This is the slurry-side chamber of a diaphragm pump, 400 a year. It holds gritty water-based slurry at 17 bar, pulsing, with solids to 5 mm.

Take the datum where the horizontal diaphragm axis (x, rearward) crosses the vertical port axis (z). The rear face is at x = 52. It clamps a rubber rim between radii 113 and 124 mm, with eight 7/16 bolts on a 267 mm circle, the first at 22.5°. The diaphragm comes forward to x = 18.5 within 78 mm radius.

Ball seats, 102 mm across, seal on flat faces at z = 155.5 and -176 with O-rings of 88 mm mean diameter. Three 3/8 screws at (x, y) = (-62, 0) and (15.5, ±60) hold each, with no room for nuts. The lower seat has a 71.7 mm spigot, 3 mm high. Its 57 mm ball rests with its centre 20.3 mm above the face and must be guided and stopped after 12 mm of lift. Provide a 1/4 NPT drain.

Pressure, two ports and a ball guide in one piece call for a cored casting. Cast iron is stiff and suits slurry; it is sand cast, milled on its three joint faces and painted.

The front is a dome about 10 mm thick rather than a flat cover, thickening to a 22 mm hub. Six ribs run from hub to rim in the places that the two necks leave free. The suction neck is thinnest where room for a spanner cuts into it, with about 6 mm of wall round a 33 mm radius: 1.7 x 33 / 6 = 9 MPa. The thick hub must have its own riser, or it may shrink inside.

Four cast ribs stand 61 mm apart round the ball, giving it 2 mm of play on each side. Their 45° upper faces stop its lift. Between them a centred ball clears the wall by 7.5 mm, so 5 mm grit passes.

The lugs are 20 mm thick and take the screws' threads. The suction neck's sides are cut back to let a spanner reach two of the bolts.

The part in CadQuery (millimetres):

```python
"""Outer chamber."""

import math
import cadquery as cq

UNC_3_8, NPT_1_4 = 9.53, 13.4  # thread diameters
CLEAR_7_16 = 12
STOCK, SPOT, DRAFT = 2.5, 1.5, 1.5  # castings: machining stock, depth of spot faces, draft
LEAD_SLOPE = math.tan(math.radians(30))
RIM_R = 149
RIM_FLAT = 144
RIM_FRONT = 36
JOINT_X = 52
BOLT_R = 133.5
BOLT_ANGLES = [22.5 + 45 * k for k in range(8)]
RIM_BOLTS = [(BOLT_R * math.cos(math.radians(a)), BOLT_R * math.sin(math.radians(a))) for a in BOLT_ANGLES]
RIB_ANGLES = (0, 45, 135, 180, 225, 315)
HUB_X = -26
HUB_R = 38
SPOT_D = 23
MOUTH_R = 110
CLAMP_R = 113
HUB_BLEND, NECK_BLEND, RIB_BLEND = 6, 4, 2.5
DRAIN_X = -42
DRAIN_Z = -76.5
TOP_FACE, BOTTOM_FACE = 155.5, -176  # the outer chamber's port faces
LUGS = [(-62, 0), (15.5, 60), (15.5, -60)]
LUG_R = 14.5
FLANGE_T = 20
FLANGE_WEB = 9
FLANGE_HUB = 51
SEAT_BORE = 38
SEAT_CONE = 4
SEAT_SPIGOT = 3
BALL_D, BALL_LIFT, CAGE_D, CAGE_BORE, CAGE_RIB_R = 57, 12, 68, 72, 30.5
BALL_Z = SEAT_SPIGOT - SEAT_CONE - SEAT_BORE / 2 + BALL_D / math.sqrt(2)  # the seated ball's centre over the seat's face
FORE = cq.Vector(-1, 0, 0)
AFT = cq.Vector(1, 0, 0)


def turned(*outline):
    """Revolves (radius, z) corners about z."""
    return cq.Workplane("XZ").polyline(outline).close().revolve(360, (0, 0, 0), (0, 1, 0))


def rounded(face, r, *corners):
    """Rounds the corners of a face that lie at these points."""
    vertices = [min(face.Vertices(), key=lambda v: math.dist(v.toTuple(), corner)) for corner in corners]
    return face.fillet2D(r, vertices)


def loft(wires, ruled=False):
    return cq.Workplane(obj=cq.Solid.makeLoft(wires, ruled))


def blend(body, tool, r, keep=lambda edge: True):
    """Joins a tool to a body and fillets the edges in which they meet."""
    old = cq.Compound.makeCompound(body.edges().vals() + tool.edges().vals())

    def is_new(edge):
        return cq.Vertex.makeVertex(*edge.positionAt(0.5).toTuple()).distance(old) > 0.002

    return body.union(tool).edges().filter(lambda e: keep(e) and is_new(e)).fillet(r)


def lug_outline():
    """The hub of a port flange with its three lugs, blended by 8 mm radii."""
    half, blend_r = LUG_R + 0.3, 8
    root = math.sqrt((FLANGE_HUB + blend_r) ** 2 - (half + blend_r) ** 2)
    scale = FLANGE_HUB / (FLANGE_HUB + blend_r)
    foot = (root * scale, (half + blend_r) * scale)  # where a blend meets the hub

    def place(lug, along, across):
        length = math.hypot(*lug)
        c, s = lug[0] / length, lug[1] / length
        return along * c - across * s, along * s + across * c

    lugs = [LUGS[1], LUGS[0], LUGS[2]]  # anticlockwise
    outline = cq.Workplane(origin=(0, 0, -STOCK)).moveTo(*place(lugs[0], root, -half))
    for lug, following in zip(lugs, lugs[1:] + lugs[:1]):
        reach = math.hypot(*lug)
        outline = (
            outline.lineTo(*place(lug, reach, -half))
            .threePointArc(place(lug, reach + half, 0), place(lug, reach, half))
            .lineTo(*place(lug, root, half))
            .tangentArcPoint(place(lug, *foot), relative=False)
            .tangentArcPoint(place(following, foot[0], -foot[1]), relative=False)
            .tangentArcPoint(place(following, root, -half), relative=False)
        )
    return outline.close()


def port_flange(thickness):
    """The three-lug flange of a check valve as cast; its face is z = 0."""
    outline = (
        cq.Workplane()
        .polyline([LUGS[0], LUGS[2], (35.5, -22), (35.5, 22), LUGS[1]])
        .close()
        .offset2D(LUG_R + 1.5)
    )
    web = cq.Sketch().face(outline.val()).circle(70, mode="i")
    flange = lug_outline().extrude(thickness + STOCK, taper=DRAFT)
    return flange.union(
        cq.Workplane(origin=(0, 0, -STOCK)).placeSketch(web).extrude(FLANGE_WEB + STOCK, taper=DRAFT)
    )


def ball_cage(top):
    """The cored room round a ball: four ribs guide it and end its lift."""
    r, stop = CAGE_D / 2, BALL_Z + BALL_LIFT + BALL_D / math.sqrt(2)  # the ribs' 45 degree faces meet the axis at stop
    room = turned((0, -STOCK), (r, -STOCK), (r + 2.3, 10), (r + 2.3, 36), (r - 1, 48), (r - 1, top - 7), (r - 8, top), (0, top))
    rib = (
        cq.Workplane("XZ")
        .polyline([(r + 4, 3.5), (CAGE_RIB_R, 11), (CAGE_RIB_R, stop - CAGE_RIB_R), (17, stop - 17), (17, stop - 12), (r + 4, stop + 4.8)])
        .close()
        .extrude(3.5, both=True)
    )
    for angle in range(0, 360, 90):
        room = room.cut(rib.rotate((0, 0, 0), (0, 0, 1), angle))
    return room


def neck_section(z, r):
    """Round in front, with drafted flanks that run back into the dome."""
    x, y = -r * math.sin(math.radians(DRAFT)), r * math.cos(math.radians(DRAFT))
    return (
        cq.Workplane(origin=(0, 0, z))
        .moveTo(x, y)
        .threePointArc((-r, 0), (x, -y))
        .lineTo(44, -r - 1.2)
        .lineTo(44, r + 1.2)
        .close()
        .val()
    )


def crest_section(x, r):
    """A rib of the dome, with its crest at x, this far from the axis."""
    outline = (
        cq.Workplane("XZ", origin=(0, r, 0))
        .polyline([(x, -2.5), (x + 28, -5.5), (x + 28, 5.5), (x, 2.5)])
        .close()
    )
    face = cq.Face.makeFromWires(outline.val())
    return rounded(face, 2, (x, r, -2.5), (x, r, 2.5)).outerWire()


def pocket_section(x, inset):
    """Half a pocket of the rim, beside the rib at +y."""
    middle, half, side = BOLT_R + 2, 7 - inset, 6.25 + inset
    inner, outer = middle - half, middle + half
    end = math.radians(13.5)

    def polar(r, angle):
        return r * math.cos(angle), r * math.sin(angle)

    def bow(r):
        return polar(r, (math.asin(side / r) + end) / 2)

    tip = (middle * math.cos(end) - half * math.sin(end), middle * math.sin(end) + half * math.cos(end))
    return (
        cq.Workplane("YZ", origin=(x, 0, 0))
        .moveTo(math.sqrt(inner**2 - side**2), side)
        .lineTo(math.sqrt(outer**2 - side**2), side)
        .threePointArc(bow(outer), polar(outer, end))
        .threePointArc(tip, polar(inner, end))
        .threePointArc(bow(inner), (math.sqrt(inner**2 - side**2), side))
        .close()
        .val()
    )


def outer_chamber_blank():
    """The outside of the casting."""
    front, back, under = RIM_FRONT - SPOT, JOINT_X + STOCK, TOP_FACE - FLANGE_T
    outline = (
        cq.Workplane()
        .moveTo(back, 0)
        .lineTo(HUB_X, 0)
        .lineTo(HUB_X, HUB_R)
        .lineTo(-13, HUB_R + 0.5)
        .lineTo(-9, 60)
        .threePointArc((8, 90), (front, 115))
        .lineTo(front, RIM_R - 2)
        .lineTo(back, RIM_R)
        .close()
    )
    dome = cq.Face.makeFromWires(outline.val())
    dome = rounded(dome, 3, (HUB_X, HUB_R, 0))
    dome = rounded(dome, HUB_BLEND, (-13, HUB_R + 0.5, 0))
    dome = rounded(dome, 6, (front, 115, 0))
    blank = cq.Workplane().newObject([dome]).revolve(360, (0, 0, 0), (1, 0, 0))

    rib = loft([crest_section(x, r) for x, r in ((HUB_X + 3, HUB_R - 4), (-2.5, 88), (front + 1, RIM_R - 3))])
    ribs = cq.Workplane().newObject([rib.rotate((0, 0, 0), (1, 0, 0), angle).val() for angle in RIB_ANGLES])
    blank = blend(blank, ribs, RIB_BLEND)

    neck = loft([neck_section(z, r) for z, r in ((32, 18), (54, 27), (76, 32.3), (98, 34))])  # discharge neck
    neck = neck.union(loft([neck_section(z, 34) for z in (98, under)]))
    blank = blend(blank, neck, NECK_BLEND, lambda e: e.Center().z < under - 1)

    neck = loft(
        [neck_section(z, r) for z, r in ((-32, 17.5), (-72, 39), (-93, 40.5), (-124, 44), (-RIM_FLAT, 44))], ruled=True
    )  # suction neck
    blank = blend(blank, neck, RIB_BLEND, lambda e: e.Center().z > 1 - RIM_FLAT)

    # pockets in the rim, between bolts and ribs
    pocket = loft([pocket_section(front, 0), pocket_section(front + 5, 5 * LEAD_SLOPE)], ruled=True)
    for angle in RIB_ANGLES:
        for half in (pocket, pocket.mirror("XY")):
            blank = blank.cut(half.rotate((0, 0, 0), (1, 0, 0), angle))

    flange = port_flange(FLANGE_T)
    collar = turned((0, 0), (47, 0), (47, FLANGE_T), (44.8, FLANGE_T + 1.5), (43.9, FLANGE_T + 4), (43.9, 35), (0, 35))
    blank = blank.union(flange.translate((0, 0, BOTTOM_FACE)))
    blank = blank.union(collar.translate((0, 0, BOTTOM_FACE)))
    blank = blank.union(flange.rotate((0, 0, 0), (1, 0, 0), 180).translate((0, 0, TOP_FACE)))

    # ties the upper flange to the rim
    tie = (
        cq.Workplane("XZ")
        .polyline([(LUGS[1][0], TOP_FACE + STOCK), (LUGS[1][0], under), (front + 1, under - 0.5), (front + 1, 120), (back, 120), (back, TOP_FACE + STOCK)])
        .close()
        .extrude(LUGS[1][1] + LUG_R - 1, both=True)
    )
    blank = blank.union(tie)

    # spanner room beside the suction neck
    r = SPOT_D / 2 + 0.2
    for y, z in RIM_BOLTS[5:7]:
        blank = blank.cut(cq.Solid.makeCone(r, r + 60 * math.tan(math.radians(1)), 60, cq.Vector(front, y, z), FORE))

    blank = blank.union(cq.Solid.makeCone(10, 11, 14, cq.Vector(DRAIN_X - SPOT, 0, DRAIN_Z), AFT))
    return blank.cut(cq.Workplane("YZ", origin=(back, 0, 0)).rect(500, 500).extrude(50))


def outer_chamber_room():
    """The cored inside."""
    room = (
        cq.Workplane()
        .moveTo(JOINT_X + STOCK, 0)
        .lineTo(-4, 0)
        .lineTo(-4, 25)
        .lineTo(2, 56)
        .threePointArc((16, 84), (42, MOUTH_R - 0.5))
        .lineTo(JOINT_X + STOCK, MOUTH_R)
        .close()
        .revolve(360, (0, 0, 0), (1, 0, 0))
    )
    room = room.union(turned((0, 48), (12, 52), (21, 72), (25, 98), (25, TOP_FACE + STOCK), (0, TOP_FACE + STOCK)))
    room = room.union(turned((0, -51), (15, -55), (30, -78), (31, -100), (25, -101), (0, -101)))
    return room.union(ball_cage(82).translate((0, 0, BOTTOM_FACE)))


joint = cq.Workplane("YZ", origin=(JOINT_X, 0, 0))
top = cq.Workplane(origin=(0, 0, TOP_FACE))
bottom = cq.Workplane(origin=(0, 0, BOTTOM_FACE))
rim = cq.Workplane("YZ", origin=(RIM_FRONT - 5, 0, 0))
drain = cq.Workplane("YZ", origin=(DRAIN_X - 2, 0, DRAIN_Z))
bevel = 5 * LEAD_SLOPE

chamber = (
    outer_chamber_blank()
    .cut(outer_chamber_room())
    .cut(joint.rect(500, 500).extrude(50))
    .cut(top.rect(500, 500).extrude(50))
    .cut(bottom.rect(500, 500).extrude(-50))
    # blunts the edge that the diaphragm bends over
    .cut(cq.Solid.makeCone(CLAMP_R - 5, CLAMP_R, bevel, cq.Vector(JOINT_X - bevel, 0, 0), AFT))
    .cut(rim.pushPoints(RIM_BOLTS).circle(SPOT_D / 2).extrude(5))
    .cut(rim.pushPoints(RIM_BOLTS).circle(CLEAR_7_16 / 2).extrude(25))
    .cut(top.pushPoints(LUGS).circle(UNC_3_8 / 2).extrude(-(FLANGE_T + 1)))
    .cut(bottom.pushPoints(LUGS).circle(UNC_3_8 / 2).extrude(FLANGE_T + 1))
    .cut(bottom.circle(CAGE_BORE / 2).extrude(SEAT_SPIGOT + 1))
    .cut(drain.circle(SPOT_D / 2).extrude(2))
    .cut(drain.circle(NPT_1_4 / 2).extrude(26))
)

result = chamber
```
